- This piece ends the riveted sheet stack of a motor's stator and centres the stack in the front shield.
- Datum: the face that seats in the shield, z = 0, z toward the stack; angles from +x.
- Shield: a 135 mm register, present only at the corners of a 112 mm square body, where its lugs reach to z = 3.5.
- Stack: 112 mm square, corner radius 12, bore 103.
- Four M5 studs pass at radius 62, at 45, 127.5, 225 and 315°.
- Four 4 mm rivets at radius 60, at 55, 137.5, 235 and 325°. Their heads, 7 mm wide and 2.4 high, must not stand out of the face at z = 0.
- A 3 mm dowel at radius 55.5, 145.5°, sits 6 mm deep here and enters the shield.
- Rotating end turns inside: 78 mm across.
- Torque to pass on: 24 Nm peak.
- Yearly need: 3,000.

Accurate centring and a flat seat matter here; the rest is a plate with holes. Die-cast A380 gives the square outline and the bore with little left to cut.

The spigot is 134.97 mm, 0.03 under the register. It is 4 mm high, so the shield's 3.5 mm lugs never touch bottom and the seat alone sets the length. Seat and spigot are cast with 0.8 mm of stock and turned once the stack is riveted, true to its bore.

A thickness of 7.5 mm holds the dowel's 6 mm and leaves 4.5 mm under the rivet heads, which lie in 8 mm sinks, 3 deep. If the dowel alone took the peak torque, it would see 24 / 0.0555 = 432 N, or 432 / (3 x 6) = 24 MPa on the aluminium.

The 100 mm bore backs the sheets all round their 103 mm bore and clears the end turns by 11 mm.

The part in build123d (millimetres):

```python
"""Front end ring."""

from functools import cache
from math import cos, radians, sin
from build123d import *

BODY, BODY_CORNER = 112, 12
SKIN = 0.5
LEAD_IN = 0.5
CLEARANCE_HOLE = {3: 3.4, 4: 4.5, 5: 5.5}
END_RING_T, END_RING_BORE, REGISTER_D, REGISTER_H = 7.5, 100, 135, 4
SEAT_STOCK = 0.8  # on seats and spigots, which are turned true to the bore and to length once the yoke is riveted
STUD_R = 62
STUD_ANGLES = (45, 127.5, 225, 315)
DOWEL_R = 55.5
DOWEL_ANGLE = 145.5
DOWEL_D = 3
RIVET_R = 60
RIVET_ANGLES = (55, 137.5, 235, 325)
RIVET_HOLE = 4.1
RIVET_SINK = (8, 3)
SLIP = 0.03


def polar(r, angle):
    return r * cos(radians(angle)), r * sin(radians(angle))


STUDS = [polar(STUD_R, a) for a in STUD_ANGLES]
RIVETS = [polar(RIVET_R, a) for a in RIVET_ANGLES]
DOWEL = polar(DOWEL_R, DOWEL_ANGLE)


def half_section(points):
    """The (r, z) outline of a round piece."""
    with BuildSketch(Plane.XZ) as sketch:
        Polygon(*points, align=None)
    return sketch.sketch


def to_axis(profile):
    """A turned profile, closed along the axis."""
    return half_section([(0, profile[0][1]), *profile, (0, profile[-1][1])])


def body_outline(z, inset=0.0, raised=0):
    with BuildSketch(Plane.XY.offset(z)) as sketch:
        with Locations((0, raised / 2)):
            RectangleRounded(BODY - 2 * inset, BODY + raised - 2 * inset, BODY_CORNER - inset)
    return sketch.sketch


def from_front(points, z):
    return [Pos(x, y, z) * Rot(180, 0, 0) for x, y in points]


@cache
def end_ring_casting():
    """z = 0 is the face that seats in the shield."""
    with BuildPart() as casting:
        extrude(body_outline(END_RING_T + SKIN), -END_RING_T - SKIN - SEAT_STOCK, taper=1)
        r, shoulder = REGISTER_D / 2 + SEAT_STOCK, REGISTER_H - SEAT_STOCK
        revolve(half_section([(r - 0.2, -SEAT_STOCK), (80, -SEAT_STOCK), (80, shoulder), (r, shoulder)]), mode=Mode.SUBTRACT)
        revolve(to_axis([(END_RING_BORE / 2 + 0.5, -SEAT_STOCK), (END_RING_BORE / 2, END_RING_T + SKIN)]), mode=Mode.SUBTRACT)
    return casting.part


SPIGOT_R = (REGISTER_D - SLIP) / 2
END_RING_SPIGOT = [(SPIGOT_R - LEAD_IN, 0), (SPIGOT_R, LEAD_IN), (SPIGOT_R, REGISTER_H), (76, REGISTER_H)]

with BuildPart() as ring:
    add(end_ring_casting())
    revolve(to_axis([*END_RING_SPIGOT, (END_RING_SPIGOT[-1][0], END_RING_T)]), mode=Mode.INTERSECT)
    with Locations(*STUDS):
        Hole(CLEARANCE_HOLE[5] / 2)
    with Locations(*from_front(RIVETS, 0)):
        CounterBoreHole(RIVET_HOLE / 2, RIVET_SINK[0] / 2, RIVET_SINK[1])
    with Locations(DOWEL):
        Hole(DOWEL_D / 2 - 0.01)

result = ring.part
```
